A battery cart's controls stand upright in an enclosure behind its removable end plate, which gives access from the front. Datum is the middle of the back, x across and y downward. One device rail, 530 mm long and 7.5 mm high, lies at y = 9, held by M5 screws at x = ±257; devices are up to 110 mm tall and stand up to 110 mm above it. The back meets four M8 anchors at (±172.6, -72) and (±205.5, 72). Ten thin leads pass the back at y = -72, x = ±35, ±70, ±105, ±140 and ±250, and one at (-105, 72), in M16 glands. Two power cables pass at (±215, -66) in M25 glands. The space is 770 mm wide, 194 high and 160 deep. The hall is dusty. Twenty a year.

Light devices and 20 boxes a year suit folded sheet: 1.9 mm DC01, laser-cut flat, bent and powder-coated. The box is 540 mm wide, so the 530 mm rail drops in, and 185 mm high within the 194 mm space. Sheet, rail and the deepest device need 119.4 mm; a depth of 125 leaves 5.6 mm in front.

Every lead and anchor passes the back, so the box can be wired on the bench and then pushed in from the front. Its holes are 9 mm for the anchors, 16.5 and 25.5 mm for the glands. The thin leads are at least 35 mm apart, which leaves room to turn their nuts.

A 28 mm flange on each side makes the width 596 mm. Four clinch nuts in the flanges hold a flat lid, so its screws stay outside the wiring space. The lid has no gasket. Side walls no longer than the back's bends would end 1.9 mm short of the walls above and below them, which is too open for a dusty hall. Past the bends they therefore run on to a gap of 0.3 mm. The bends still need a 3.8 mm notch at each corner of the back. These gaps and notches are filled with neutral-cure silicone sealant after coating, before the box is used; how much dust then gets in is to be tested.

The model, in build123d:

```python
"""Upper control box."""

from build123d import *

T2 = 1.9
T3 = 2.66
T8 = 7.94
CLEAR = {4: 4.5, 5: 5.5, 6: 6.6, 8: 9, 10: 11, 12: 13.5, 16: 16.5}  # clearance holes
RAIL_X = 288
PLATE_IN = 95
CROSS_BEAM_L = 2 * (RAIL_X - PLATE_IN - T8)
HANGER_W = 25
BATTERY = (130, 195, 155)
FOAM_GAP = 4
LOWER_BOX, UPPER_BOX, BUTTON_BOX, BATTERY_BOX = (360, 280, 130), (540, 185, 125), (400, 150, 58), (270, 203, T2 + BATTERY[2] + FOAM_GAP)
BOX_FLANGE = 28
BOX_SCREW_OUT = 16
CORNER_GAP = 0.3
UPPER_LID_Y, BUTTON_STUD_Y = (-65, 65), (-50, 5)
LOWER_ROWS, UPPER_ROW, LOWER_RAIL_L, UPPER_RAIL_L, RAIL_SCREW_IN = (62, -62), 9, 336, 530, 8
GLAND_Z, SUPPLY_X, SUPPLY_HOLE = 45, -140, 40.5  # from the lower box's back, and along its wall
GLAND_XS = [-84 + 34 * k for k in range(8)]
LANE_XS = GLAND_XS[2:5]  # the places that both y walls of the lower box share
LOWER_GLANDS = [(1, x) for x in GLAND_XS] + [(-1, x) for x in LANE_XS]  # wall and place
GUTTER_Y = 72
UPPER_GLANDS = [(side * x, -GUTTER_Y) for side in (1, -1) for x in (35, 70, 105, 140, 250)] + [(-105, GUTTER_Y)]
POWER_X = 215
POWER_ROW = -66
POWER_HOLE = 25.5
POWER_ENTRIES = [(side * POWER_X, POWER_ROW) for side in (1, -1)]  # to the motor, and from the battery
RUNNER_X = (CROSS_BEAM_L - HANGER_W) / 2
UPPER_HANGERS = [(side * x, y) for x, y in ((RUNNER_X, -GUTTER_Y), (RUNNER_X + T8 + HANGER_W, GUTTER_Y)) for side in (1, -1)]
BUTTON_GLAND = (-165, -22)
BUTTON_RAIL_L, BUTTON_ROW, CLINCH_HOLE = 120, -8, 6.4
DRAWER_FLANGE = 47
DRAWER_EAR = 35
CLAMP_Y = 48
BASED = (Align.CENTER, Align.CENTER, Align.MIN)
HUNG = (Align.CENTER, Align.CENTER, Align.MAX)
DRAWER_SCREWS = [(side * RUNNER_X, BATTERY_BOX[2] - T2 - HANGER_W / 2) for side in (1, -1)]


def flange_points(size, ys):
    """Screw places on both flanges of a sheet box."""
    return [(side * (size[0] / 2 + BOX_SCREW_OUT), y) for side in (-1, 1) for y in ys]


def rail_screws(length, rows):
    return [(side * (length / 2 - RAIL_SCREW_IN), y) for y in rows for side in (-1, 1)]


def bent_strip(points, t):
    """The section of a sheet that is bent square, with an inside radius of t, at each inner point of its middle line."""
    with BuildSketch() as section:
        with BuildLine():
            FilletPolyline(*points, radius=1.5 * t)
        trace(line_width=t)
    return section.sketch


def sheet_box(size, back_holes=(), flange_holes=(), wall_holes=(), flange=BOX_FLANGE, ear=0, t=T2):
    """A pan with its back on z = 0 and a flange on each x wall, or none if its corners are welded. An ear widens the top of the -y wall
    as far as the flanges, and the +y wall then ends below it. Holes are (x, y, d); those in a y wall (side, x, z, d)."""
    length, width, depth = size
    bend, half, corner = 2 * t, t / 2, 2 * (t + CORNER_GAP)
    x, y = length / 2 - half, width / 2 - half
    wall = [(x, half), (x, depth - half), (length / 2 + flange, depth - half)] if flange else [(x, half), (x, depth)]
    hat = bent_strip([(-a, b) for a, b in reversed(wall)] + wall, t)
    channel = bent_strip([(-y, depth), (-y, half), (y, half), (y, depth - ear)], t)
    with BuildPart() as part:
        extrude(Plane.XZ * hat, amount=(width - corner) / 2, both=True)  # the x walls run on to CORNER_GAP from the y walls
        with Locations((0, -width / 2), (0, width / 2)):  # but the back and its bends stop short, for the bends of the y walls
            Box(length + bend, 2 * bend, 2 * bend, mode=Mode.SUBTRACT)
        extrude(Plane.YZ * channel, amount=length / 2 - bend, both=True)
        for at, high in ((-y, depth), (y, depth - ear)):  # the y walls run on to the corners too; sealant or weld fills what stays open
            with Locations((0, at, bend)):
                Box(length - corner, t, high - bend, align=BASED)
        if ear:
            with Locations((0, -y, depth)):
                Box(length + 2 * flange, t, ear, align=HUNG)
        for a, b, d in (*back_holes, *flange_holes):
            with Locations((a, b)):
                Hole(d / 2)
        for side, a, z, d in wall_holes:
            with Locations(Plane((a, side * width / 2, z), z_dir=(0, side, 0))):
                Hole(d / 2, depth=t)
    return part.part


def sized(points, *rest):
    return [(*point, *rest) for point in points]


BOXES = {
    "lower": dict(size=LOWER_BOX, back_holes=sized(rail_screws(LOWER_RAIL_L, LOWER_ROWS), CLINCH_HOLE), flange=0, t=T3,
                  wall_holes=sized(LOWER_GLANDS, GLAND_Z, CLEAR[16]) + [(1, SUPPLY_X, GLAND_Z, SUPPLY_HOLE)]),
    "upper": dict(size=UPPER_BOX, back_holes=sized(UPPER_HANGERS, CLEAR[8]) + sized(rail_screws(UPPER_RAIL_L, [UPPER_ROW]), CLINCH_HOLE) + sized(UPPER_GLANDS, CLEAR[16])
                  + sized(POWER_ENTRIES, POWER_HOLE),
                  flange_holes=sized(flange_points(UPPER_BOX, UPPER_LID_Y), CLINCH_HOLE)),
    "button": dict(size=BUTTON_BOX, back_holes=sized(rail_screws(BUTTON_RAIL_L, [BUTTON_ROW]), CLINCH_HOLE) + [(*BUTTON_GLAND, CLEAR[16])],
                   flange_holes=sized(flange_points(BUTTON_BOX, BUTTON_STUD_Y), CLEAR[8])),
    "battery": dict(size=BATTERY_BOX, flange=DRAWER_FLANGE, ear=DRAWER_EAR, flange_holes=sized(flange_points(BATTERY_BOX, [CLAMP_Y]), CLINCH_HOLE),
                    wall_holes=[(-1, x, z, CLEAR[8]) for x, z in DRAWER_SCREWS]),
}

result = sheet_box(**BOXES['upper'])
```
